Job: the visible face of a tilting platform, on which test pieces are laid before they are screwed down. It must be flat, not metal, and at least 350 mm across.

Datum: the face's centre, with the metal plate's top as z = 0. Four pillars stand on a 200 mm square. They are 20 mm thick up to z = 14, then 16 mm up to their tops at z = 26.5. The payload sits on the pillars and must never touch the face. A rubber layer on a thin board fills the space below z = 14.

M6 threads for holding the face are in the plate, eight on a 300 mm circle, the first at 22.5°. A 12 mm stud passes at x = 178, towards the hinge.

Nothing may stand above the face except pillars and stud. It carries only parts being placed by hand, in a dry shop. Ten a year.

A surface that must not scratch parts and carries no payload can be wood. Plywood stays flat, and a router cuts outline and holes without tooling.

The pillars fix the thickness. The board rests on their shoulders at z = 14, and 12 mm of plywood brings its face to 26, which is 0.5 mm below the pillar tops. Paint on both sides takes 0.12 mm of that and leaves 0.38 mm. Plywood sold as 12 mm can be about 0.5 mm thicker, which would use up the gap, so measure the sheet and sand it to 12 mm or less before painting. Once the screws are tight, a straightedge laid across the pillars must clear the wood everywhere. The payload then touches metal only. The shoulders also limit how far the screws squeeze the rubber.

The outline is a regular octagon, 400 mm over flats. Each screw points to a corner. On the hinge side, 16 mm of wood remains outside the stud's hole.

The pillar holes are 16.5 mm, small enough for the board to catch on the 20 mm shoulders. The eight screws are countersunk, so a part can slide over them. Paint, about 0.06 mm thick, seals the wood.

CAD program (FreeCAD, mm):

```python
"""Face board. Here the face's centre is at x = -165, and z = 0 is the board's underside, 14 mm above the metal plate's top."""

import math
import FreeCAD as App
import Part
from FreeCAD import Vector

CLEARANCE = {3: 3.4, 4: 4.5, 5: 5.5, 6: 6.6, 8: 9, 10: 11}
SUNK_HEAD = 2.24  # ISO 10642: head over thread diameter
BOARD, BOARD_X, BOARD_PCD = 400, -165, 300  # a regular octagon on eight screws
FACE_BOARD_T = 12
PAYLOAD_PITCH = 200  # the payload stands on four pillars, and its M6 screws go through them into the plate; the boards carry none of it
PILLAR_NECK_D = 16
STUD_X = 13
STUD_D = 12


def drill(d, depth, at):
    """Cutters for like through holes, from their mouths down."""
    return [Part.makeCylinder(d / 2, depth, p - Vector(0, 0, depth)) for p in at]


def countersunk(screw, depth, at):
    """Cutters for through holes with countersinks."""
    d = CLEARANCE[screw]
    mouth_d = SUNK_HEAD * screw
    sink = mouth_d / 2 - d / 4
    heads = [Part.makeCone(d / 4, mouth_d / 2, sink, p - Vector(0, 0, sink)) for p in at]
    return drill(d, depth, at) + heads


def grid(x_pitch, y_pitch, z, x=0, y=0):
    return [Vector(x + i * x_pitch / 2, y + j * y_pitch / 2, z) for i, j in ((1, 1), (-1, 1), (-1, -1), (1, -1))]


def circle(pcd, count, z, start=0, x=0):
    angles = [math.radians(start + 360 * k / count) for k in range(count)]
    return [Vector(x + pcd / 2 * math.cos(a), pcd / 2 * math.sin(a), z) for a in angles]


def board_holes(z):
    return circle(BOARD_PCD, 8, z, start=22.5, x=BOARD_X)


def payload_holes(z):
    return grid(PAYLOAD_PITCH, PAYLOAD_PITCH, z, x=BOARD_X)


def octagon():
    corners = circle(BOARD / math.cos(math.radians(22.5)), 8, 0, start=22.5, x=BOARD_X)
    return Part.Face(Part.makePolygon(corners + corners[:1]))


def stud_hole(thick):
    return drill(STUD_D + 0.5, thick, [Vector(STUD_X, 0, thick)])


def pillar_holes(d, thick):
    return drill(d + 0.5, thick, payload_holes(thick))


BOARD_SCREWS = countersunk(6, FACE_BOARD_T, board_holes(FACE_BOARD_T))
FACE_BOARD_HOLES = BOARD_SCREWS + stud_hole(FACE_BOARD_T) + pillar_holes(PILLAR_NECK_D, FACE_BOARD_T)

board = octagon().extrude(Vector(0, 0, FACE_BOARD_T))
result = board.cut(FACE_BOARD_HOLES).removeSplitter()
Part.show(result)
```
